On a locking welding clamp, this piece presses on the work at both sides of a seam and leaves at least 20 mm free between. Measure from the top of its back edge, forwards and down square to its top face. The handle's nose, a sheet channel 10.9 mm wide outside and 6.34 mm inside, covers the top face for the first 27 mm; behind the back edge its two cheeks run on, and the first 17 mm of length between them is free. The opposing pads lie 32.6 mm down when the jaws are shut, 23.5 mm to each side of the middle, from about 69 to 81 mm forward. Each side takes 550 N upwards, and both must touch within 0.3 mm. Stay within 75 mm wide. Spatter and damp are normal, and we need 50,000 a year.

Two prongs on one plate leave the seam open and share one forming stroke, which keeps their tips level. I use 4 mm C45, blanked, pressed and hardened to 47 HRC. The fork is 68 mm wide with a 26 mm gap, so each prong is 21 mm.

The prongs turn down 73 mm forward of the back edge, over a 3 mm inside radius, and end 0.1 mm short of the pads. Over the last 5 mm they narrow to 11 mm, which opens 36 mm between the tips. Shallow ribs, 0.6 mm high, run along the prongs and round into the web.

Where the slot rounds off, bending gives 550 × 35.5 / 60.5 = 320 MPa; twist adds to that, so it needs a load test.

The load makes the fork pivot on the nose's front end and peel away at the back. A tongue 14 mm long and 6.24 mm wide, brazed between the cheeks, holds the back up. The tight bend calls for spheroidised plate.

The part in FreeCAD (millimetres):

```python
"""Upper fork. Forwards is -X and up is +Z. The top face is at Z = 0 and its back edge at X = -0.5,
so forward sizes from the origin are 0.5 mm longer than from that edge."""

import math

import FreeCAD as App
import Part
from FreeCAD import Vector

BRAZE_GAP = 0.1
FORK_T, FORK_W, FORK_GAP, FORK_BACK = 4, 68, 26, 27.5
PRONG_W, PRONG_Y = (FORK_W - FORK_GAP) / 2, (FORK_W + FORK_GAP) / 4
UPPER_SEAT, UPPER_ANGLE = (-30.5, -3), math.radians(21)  # where this program's origin sits in the clamp, and the top face's slope
LOWER_SEAT, LOWER_ANGLE = (-15, -33.5), math.radians(23)
UPPER_REACH, UPPER_BEND_R, TIP_W, TIP_TAPER = 73.5, 3, 11, 5
TIP_GAP = 0.1  # in use the screw is set tighter, and the forks spring as the toggle passes centre
STEP_H = 3.2
TONGUE_L, TONGUE_R, FORK_FLAT = 14, 2, 0.5  # the upper fork's tongue is brazed between the cheeks and takes the prying
PAD_H = 0.8
RIB_W = 10
UPPER_RIB = (60, 50, 0.6)
KNEE = (
    UPPER_SEAT[0] + (FORK_T - UPPER_REACH) * math.cos(UPPER_ANGLE),
    UPPER_SEAT[1] + (FORK_T - UPPER_REACH) * math.sin(UPPER_ANGLE),
)
TIP_DROP = (
    (KNEE[1] - LOWER_SEAT[1]) * math.cos(LOWER_ANGLE)
    - (KNEE[0] - LOWER_SEAT[0]) * math.sin(LOWER_ANGLE)
    - STEP_H - PAD_H - TIP_GAP
)
SHEET_T = 2.28
CHEEKS_W = 10.9
FAR = 60  # beyond every face but the prongs' front, which 2 * FAR clears


def upper_plan(reach):
    """The fork's outline seen from above, as a tall block."""
    def at(x, y):
        return Vector(x, y, -FAR)

    outer, inner = FORK_W / 2, FORK_GAP / 2
    gap_x = -FORK_BACK - inner
    outline = Part.Wire([
        Part.LineSegment(at(-reach, -outer), at(-outer, -outer)).toShape(),
        Part.Arc(at(-outer, -outer), at(0, 0), at(-outer, outer)).toShape(),
        Part.LineSegment(at(-outer, outer), at(-reach, outer)).toShape(),
        Part.LineSegment(at(-reach, outer), at(-reach, inner)).toShape(),
        Part.LineSegment(at(-reach, inner), at(gap_x, inner)).toShape(),
        Part.Arc(at(gap_x, inner), at(-FORK_BACK, 0), at(gap_x, -inner)).toShape(),
        Part.LineSegment(at(gap_x, -inner), at(-reach, -inner)).toShape(),
        Part.LineSegment(at(-reach, -inner), at(-reach, -outer)).toShape(),
    ])
    plan = Part.Face(outline).extrude(Vector(0, 0, 2 * FAR))
    # shoulders and tongue
    front = Part.makeBox(FAR, FAR, 2 * FAR, at(-FORK_FLAT, -FAR / 2))
    tongue_w = CHEEKS_W - 2 * SHEET_T - BRAZE_GAP
    tongue = Part.makeBox(2 * TONGUE_L, tongue_w, 2 * FAR, at(-FORK_FLAT - TONGUE_L, -tongue_w / 2))
    upright = [e for e in tongue.Edges if e.BoundBox.ZLength > FAR]
    tongue = tongue.makeFillet(TONGUE_R, upright)
    return plan.cut(front).fuse(tongue)


def tapered_tips():
    """Both prongs, running up from their tips."""
    right = [
        (PRONG_Y - PRONG_W / 2, TIP_TAPER),
        (PRONG_Y - TIP_W / 2, 0),
        (PRONG_Y + TIP_W / 2, 0),
        (PRONG_Y + PRONG_W / 2, TIP_TAPER),
        (FAR, TIP_TAPER),
        (FAR, 2 * FAR),
    ]
    left = [(-y, z) for y, z in reversed(right)]
    points = [Vector(-2 * FAR, y, z - TIP_DROP) for y, z in right + left + right[:1]]
    return Part.Face(Part.makePolygon(points)).extrude(Vector(4 * FAR, 0, 0))


def beads(path, height, z):
    """A rounded bead along path on one prong, and its twin on the other."""
    sections = [
        path.makeOffset2D(share * RIB_W / 2).Wires[0].translated(Vector(0, 0, z + rise * height))
        for share, rise in ((1.1, -0.2), (0.75, 0.6), (0.3, 1))
    ]
    bead = Part.makeLoft(sections, True, False, False, 8)
    return [bead, bead.mirror(Vector(0, 0, 0), Vector(0, 1, 0))]


def ribs(reach, sweep, height, z):
    def on_arc(degrees):
        a = math.radians(degrees)
        return Vector(-FORK_W / 2 + PRONG_Y * math.cos(a), PRONG_Y * math.sin(a), 0)

    bend = Vector(-FORK_W / 2, PRONG_Y, 0)
    path = Part.Wire([
        Part.LineSegment(Vector(-reach, PRONG_Y, 0), bend).toShape(),
        Part.Arc(bend, on_arc(90 - sweep / 2), on_arc(90 - sweep)).toShape(),
    ])
    return beads(path, height, z)


def upper_form(depth):
    """All that lies more than depth under the upper fork's outer face."""
    front, back = depth - UPPER_REACH, TONGUE_L + 5
    width = FORK_W + 10
    form = Part.makeBox(back - front, width, FAR - depth, Vector(front, -width / 2, -FAR))
    knee = [e for e in form.Edges if e.CenterOfMass.isEqual(Vector(front, 0, -depth), 1e-6)]
    form = form.makeFillet(UPPER_BEND_R + FORK_T - depth, knee)
    return form.fuse(ribs(*UPPER_RIB, -depth))


result = (
    upper_form(0)
    .cut(upper_form(FORK_T))
    .common(upper_plan(2 * FAR))
    .common(tapered_tips())
)
Part.show(result)
```
